Rear wall round the sockets of a portable tester, 10,000 a year. Datum: the socket board's underside, in the middle; the board is 1.2 thick. Sizes in mm, places as (y, z).

- Base wall below: top at z -1.8, but -5 beyond y 12.9; beyond y ±26 the base rises to z -0.5 on both sides
- Housing above: deck from z 14.1 to 16.1, cut away at its end within y ±25.9. Below it, a slot 1.6 wide on each side reaches y ±27; its rear jaws are 52 apart
- Above the board: foot switch 6 round (-20.2, 7.9); serial 11.2×2.9 (-6.5, 9.5); data 20.4×9.2 (12.3, 5.8)
- Below it: USB 7.6×3.9 (18, -1.9); card 12 wide at y 6.6, 1.7 deep; adaptor 9.2 wide at y -18.4, 11 deep; switch knob sweeping y -9 to -5.4, down from z -0.9

A door's seal presses on the outer face with about 3.5 N, along y ±25.3 and z 15.2. The board takes the plugs' forces.

The sockets' board takes the plugs' forces, so this wall only has to close the gaps and give the seal a flat face. A flat plate 1.5 mm thick does that. It is moulded in PC-ABS, which gives all seven openings in one shot.

It needs no screws. An ear on each side stands in the housing's slot and hooks about 0.85 mm behind its rear jaw, while the lower edge stands on the base wall and follows its step.

The plate is pushed on over the sockets from behind, so each socket has 0.2 to 0.3 mm of room on either side. Up and down, the plate leaves each at least 0.2 mm; the base wall leaves 0.1 mm under the card socket. The bar between the upper and lower openings must pass between sockets only 1.2 mm apart, so it is 0.8 mm high, from z 0.2 to 1.0. A bar of 1.15 mm would no longer go in if the board were 0.1 mm thinner; this one then still has 0.3 mm in all. The openings for card, adaptor and switch run out through the lower edge, because these parts reach down to the base wall or past it. The USB opening is closed all round, above a bar 0.95 mm high.

Between the ears the plate rises to z 16.1, through the cut in the deck. The seal's upper run, at z 15.2, then lies on this one face and crosses no joint there.

The model, in OpenSCAD:

```openscad
// Port panel. The brief's datum, the middle of the board's underside, lies here at y = 0, z = PORT_BOARD_Z; x points outward.

$fn = 96;

eps = 0.01;
BLEND_R = 0.6;
GAP = 0.1;  // on each side of what a moulding locates
WALL = 2;
KEY_DECK_Z = 45.2;
PORT_X = 156.5;
PORT_T = 1.5;
PORT_HALF = 26;
PORT_SEAM_Z = [27.3, 24.1];
PORT_SEAM_Y = 12.9;
JACK_Y = -18.4;
DATA_Y = 12.3;
USB_Y = 18;
CARD_Y = 6.6;
SWITCH_Y = -7.2;
FOOT_JACK_AT = [-20.2, 37];
SERIAL_AT = [-6.5, 38.6];
// the sockets' openings
JACK_GAP = [9.8, 11.1];
CARD_GAP = 12.4;
SWITCH_GAP = [6.5, 2.9];
FOOT_JACK_GAP = 6.4;
SERIAL_GAP = [11.8, 3.4];
DATA_GAP = [21, 10];
USB_GAP = [8, 4.25];
PORT_BOARD_Z = 29.1;
PORT_BOARD_T = 1.2;
DECK_CEILING = KEY_DECK_Z - WALL;
PORT_BOARD_TOP = PORT_BOARD_Z + PORT_BOARD_T;

top = DECK_CEILING - GAP / 2;
ear = PORT_HALF + 0.85;
edge = PORT_HALF - 0.1;
shoulder = PORT_BOARD_Z + 0.4;
// the bar from lintel to sill passes between the sockets under and on the board, with 0.2 to spare on each side
lintel = PORT_BOARD_Z + 0.2;
sill = PORT_BOARD_TOP - 0.2;
high = PORT_SEAM_Z[0];
low = PORT_SEAM_Z[1];
bore = FOOT_JACK_GAP / 2;

function span(middle, size) = [middle - size / 2, middle + size / 2];

// A rectangle over the ranges y and z.
module block(y, z) {
    translate([y[0], z[0]])
        square([y[1] - y[0], z[1] - z[0]]);
}

module rounded_block(y, z, r = 0.3) {
    offset(r = r) offset(delta = -r) block(y, z);
}

// The panel's outline (y, z), without its openings.
module outline() {
    // lower edge, stepped at the seam
    polygon([
        [-edge, high], [PORT_SEAM_Y + 0.1, high],
        [PORT_SEAM_Y + 0.1, low], [edge, low],
        [edge, top], [-edge, top]
    ]);
    // ears
    hull() {
        block([-ear, ear], [shoulder, top - BLEND_R]);
        for (side = [-1, 1])
            translate([side * (ear - BLEND_R), top - BLEND_R])
                circle(r = BLEND_R);
    }
    // tongue through the key deck
    block([-edge + 0.1, edge - 0.1], [shoulder, KEY_DECK_Z]);
}

module openings() {
    rounded_block(span(SERIAL_AT[0], SERIAL_GAP[0]), span(SERIAL_AT[1], SERIAL_GAP[1]));
    rounded_block(span(DATA_Y, DATA_GAP[0]), [sill, sill + DATA_GAP[1]]);
    rounded_block(span(USB_Y, USB_GAP[0]), [lintel - USB_GAP[1], lintel]);
    block(span(JACK_Y, JACK_GAP[0]), [0, lintel]);
    block(span(CARD_Y, CARD_GAP), [0, lintel]);
    block(span(SWITCH_Y, SWITCH_GAP[0]), [0, PORT_BOARD_Z - 0.4]);
}

// The foot jack's bore, chamfered at the outer face (z = 0).
module foot_jack_bore() {
    translate([0, 0, -PORT_T - eps])
        cylinder(r = bore, h = PORT_T + 2 * eps);
    translate([0, 0, -0.4])
        cylinder(r1 = bore, r2 = bore + 0.4 + eps, h = 0.4 + eps);
}

difference() {
    translate([PORT_X - PORT_T, 0, 0])
        rotate([90, 0, 90])
            linear_extrude(height = PORT_T)
                difference() {
                    outline();
                    openings();
                }
    translate([PORT_X, FOOT_JACK_AT[0], FOOT_JACK_AT[1]])
        rotate([0, 90, 0])
            foot_jack_bore();
}
```
